Control electronics sit in a plastic box under a vehicle's hood, and this part closes it against damp while letting out about 8 W in air of up to 45 C. From the centre of the 160 x 220 mm rim, four posts with 2.3 mm pilot holes stand at 50 mm along the short side and 113.5 mm along the long one, 2 mm higher than the rim, on which a 3 mm foam seal has to be squeezed. Rubber cable strips, slid into notches in the two long walls, project 3 mm outside the rim and must be kept from rising. The run is 200 a year.

A plastic lid 4 mm thick would hold the heat back by only about 4 K, but it would be some 30 times less stiff against the foam. A sheet of 5052 also spreads the heat: 166 x 238 mm is 0.04 m², and at about 8 W/m²K it sheds 8 W when it is 25 K above the air outside. The air in the box has to be about 25 K hotter again to pass 8 W to the lid, so the lid alone would leave it 50 K up. The box's side walls, another 0.04 m², halve that to about 25 K, or 70 C in air of 45 C.

The lid is flat and 4 mm thick, so one laser cut finishes it, and it stays bare because it lies under the hood. It rests on the four posts, which set the foam at 2 mm beside them however hard the screws are tightened.

The thickness is set midway along the long walls. Squeezed to 2 mm, the 6 mm wide foam pushes up with about 0.04 N/mm², or 0.24 N per mm of each long wall. Over the 227 mm between the posts that would bow a 2 mm sheet by 2.1 mm, more than the 1 mm of squeeze, so the foam would go nearly slack just where it should seal and hold the strips. The 4 mm sheet is eight times as stiff and bows by 0.3 mm at most, which leaves the foam at least 0.7 mm of squeeze, and the 9.5 mm long screws still bite 5.5 mm into the posts.

Past the two long walls it overhangs by 3 mm, just enough to cover the cable strips, which the squeezed foam has to hold down. At the short walls it reaches 9 mm out, over the posts. The four holes are 3.4 mm, for 2.9 mm tapping screws with some play for the moulded posts, and the corners have an 8 mm radius.

The part in FreeCAD (millimetres):

```python
"""Box lid. Aluminium, for stiffness against the foam; it also spreads the boards' heat."""

import FreeCAD as App
import Part
from FreeCAD import Vector

BOX = (160, 220, 58)
LID_POSTS = [(x, y) for x in (-50, 50) for y in (-113.5, 113.5)]


def box(x0, x1, y0, y1, r, t):
    """A plate from z = 0 up to t, with its upright corners rounded to r."""
    block = Part.makeBox(x1 - x0, y1 - y0, t, Vector(x0, y0, 0))
    uprights = [e for e in block.Edges if e.BoundBox.ZLength > t / 2]
    return block.makeFillet(r, uprights)


def plate(outline, t, holes=()):
    """Cuts the holes (x, y, d) through a plate of thickness t."""
    drills = [Part.makeCylinder(d / 2, t + 2, Vector(x, y, -1)) for x, y, d in holes]
    return outline.cut(drills)


EAR = 7
T = 4  # 4 mm thick, so that the foam stays squeezed midway between the posts

lid = box(-BOX[0] / 2 - 3, BOX[0] / 2 + 3, -BOX[1] / 2 - EAR - 2, BOX[1] / 2 + EAR + 2, 8, T)
result = plate(lid, T, [(a, b, 3.4) for a, b in LID_POSTS])
Part.show(result)
```
